Where a robot's cable conduit ends, the harness needs something to be tied to, or every swing of the arm pulls on the plugs. There is one such place in the column and one in the arm, so 1,200 pieces a year.

Take the inner face of the panel as z = 0, with the conduit fitting's axis as centre. The fitting's M32 thread comes through and ends at z 8.3 in the column, 7.6 in the arm. A lock nut, 41.6 mm over its corners and 5 high, goes on it. The nut is a closed ring, so the harness is drawn through fitting and nut on the bench, before it gets its plugs. Whatever holds the bundle beyond the nut bars the way along the axis, so the nut must come in from the side.

The bundle is thirteen cables and air tubes, up to 9.4 mm from the axis. Two 4.8 mm ties hold it, and the pull is about 25 N along the bundle. In the column the opening is 66 x 43.5 mm, widened to 45 mm across round the axis for the first 9 mm. Nothing may chafe the cables.

The lock nut already clamps the panel, so it can hold a sheet bracket too, with no screws of its own. I cut it from 1.52 mm DC01, bend it three times, tumble the edges smooth and zinc plate it.

A 40 mm disc with a 32.4 mm hole goes under the nut. From it a leg 24 mm wide rises 23 mm from the axis, 2 mm outside the nut's corners. It stays out there up to z 13.5. That lets the 5 mm nut slide in over the end of the thread from the open side. Then the leg steps in at 60° until its face is 9.25 mm from the axis and touches the bundle.

There the leg narrows to a 10 mm waist, 10.5 mm long, just enough for two ties side by side; its shoulders stop them sliding. With 25 N acting 10 mm off, the waist sees 250 / (10 × 1.52² / 6) = 65 MPa.

CAD program (CadQuery, mm):

```python
"""Cable bracket. Clamped under a conduit fitting's lock nut; two ties draw the harness against the waist of its leg."""

import math
import cadquery as cq


def both_y(*points):
    return [(x, s * y) for x, y in points for s in (1, -1)]


DRAFT = 1.5
THIN = 1.52
FITTING_THREAD = 32
BUNDLE = {"J2 power": (4.2, -5.5, 5), "J3 power": (1.6, 6.7, 5), "J4 power": (-0.6, -6.9, 5), "J2 encoder": (7, -1.7, 4.5), "J3 encoder": (5.7, 4.3, 4.5), "J4 encoder": (2.6, -0.8, 4.5),
          "brake": (-2.3, 7.6, 3), "button": (-5.7, -5.2, 3), "earth": (8, 1.7, 2.5), "user": (-5, 4, 6), "large air": (-2.6, -1.8, 6), "first air": (-0.1, 2.6, 4), "second air": (-7.4, -0.4, 4)}
BRACKET_D, BRACKET_W, BRACKET_X, BRACKET_LEG, BRACKET_R = 40, 24, 24.5, 41, 1.5
JOG_Z, JOG_ANGLE, WAIST_W, WAIST_Z = 13.5, 60, 10, (27.5, 38)  # past the lock nut the leg steps in to the bundle
LEG_X = max(x + d / 2 for x, _, d in BUNDLE.values())


def lean(length, angle=DRAFT):
    return length * math.tan(math.radians(angle))


def bracket_flat():
    tongue = cq.Workplane("XY").box(BRACKET_X - THIN - BRACKET_R, BRACKET_W, THIN, centered=(False, True, False))
    bore = cq.Workplane("XY").circle((FITTING_THREAD + 0.4) / 2).extrude(THIN)
    return cq.Workplane("XY").circle(BRACKET_D / 2).extrude(THIN).union(tongue).cut(bore)


def bracket_leg(corners):
    """The bent leg from its side view's corners (x, z, radius), listed anticlockwise."""
    leg = cq.Workplane("XZ").polyline([c[:2] for c in corners]).close().extrude(BRACKET_W / 2, both=True)
    for x, z, r in corners:
        if r:
            leg = leg.edges(cq.selectors.NearestToPointSelector((x, 0, z))).fillet(r)
    return leg


JOG_END = JOG_Z + (BRACKET_X - THIN - LEG_X) / math.tan(math.radians(JOG_ANGLE))

inner, outer, mitre = BRACKET_R, BRACKET_R + THIN, lean(THIN, JOG_ANGLE / 2)
side = [(BRACKET_D / 2, 0, 0), (BRACKET_X, 0, outer), (BRACKET_X, JOG_Z, outer), (LEG_X + THIN, JOG_END, inner), (LEG_X + THIN, BRACKET_LEG, 0), (LEG_X, BRACKET_LEG, 0),
        (LEG_X, JOG_END - mitre, outer), (BRACKET_X - THIN, JOG_Z - mitre, inner), (BRACKET_X - THIN, THIN, inner), (BRACKET_D / 2, THIN, 0)]
waist = (
    cq.Workplane("XY", origin=(0, 0, WAIST_Z[0]))
    .pushPoints(both_y((LEG_X, (BRACKET_W + WAIST_W) / 4)))
    .rect(3 * THIN, (BRACKET_W - WAIST_W) / 2)
    .extrude(WAIST_Z[1] - WAIST_Z[0])
)
bracket = bracket_flat().union(bracket_leg(side)).cut(waist)

result = bracket
```
